A car door check's arm has to swing freely on its pillar bracket for 50,000 door openings, and this pivot joins the two for good. The bracket offers one steel ear, 4 mm thick, with a 7.5 mm hole countersunk to 8 mm on the arm's side; the arm's eye is 4.8 mm thick, with a 10 mm reamed bore in its 3.04 mm steel core, midway, and an 11 mm bore in the plastic on both sides of it. The arm pulls across the pivot with 2.5 kN in hard use and 5 kN at worst, the joint is greased but stands in road salt, the end outside the ear can be reached by a press, and 200,000 are needed a year.

Clamping the ear while leaving the arm loose takes a shoulder. It is 5.2 mm long, 0.4 mm more than the eye's thickness, and 9.85 mm across, which gives 0.15 mm of play in the steel bore and keeps the pull off the plastic.

The 7.5 mm shank fills the ear's hole, and its end is spun over to 10 mm. The pull acts 2.6 mm from the ear's face, so at 5 kN the shank bends at 5000 × 2.6 / 41.4 = 314 MPa. I choose 23MnB4, cold headed: extruding the shank work-hardens it, and the end can still be spun. A radius of 0.25 mm eases the corner under the shoulder.

The head is 14 mm across, so it covers the 11 mm plastic bore by 1.5 mm all round. Zinc plating protects it from salt.

CAD program (CadQuery, mm):

```python
"""Rivet. The shoulder is at z = 0; it is longer than the eye is thick, so the arm swings free."""

import cadquery as cq

EYE_T = 4.8
CORE_HOLE, PIVOT_PLAY = 10, 0.15  # the core's reamed hole bears on the rivet
BRACKET_T = 4
SHOULDER_D, EAR_HOLE, SHANK_ROOT, END_PLAY = CORE_HOLE - PIVOT_PLAY, 7.5, 0.25, 0.4
HEAD_D, HEAD_H, HEAD_EDGE = 14, 2.4, 1.2
SPUN_D, SPUN_H, SPUN_EDGE = 10, 2, 0.8
EAR_FACE = (EYE_T + END_PLAY) / 2

rivet = cq.Workplane("XY").circle(SHOULDER_D / 2).extrude(2 * EAR_FACE)
rivet = rivet.faces(">Z").workplane().circle(HEAD_D / 2).extrude(HEAD_H)
rivet = rivet.faces(">Z").edges().fillet(HEAD_EDGE)
rivet = rivet.faces("<Z").workplane().circle(EAR_HOLE / 2).extrude(BRACKET_T)
root = EAR_HOLE / 2 + SHANK_ROOT
rivet = rivet.edges(
    cq.selectors.BoxSelector((-root, -root, -SHANK_ROOT), (root, root, SHANK_ROOT), boundingbox=True)
).fillet(SHANK_ROOT)
# upset to fill the hole, and spun over outside the ear
rivet = rivet.faces("<Z").workplane().circle(SPUN_D / 2).extrude(SPUN_H)
rivet = rivet.faces("<Z").edges().fillet(SPUN_EDGE)

result = rivet
```
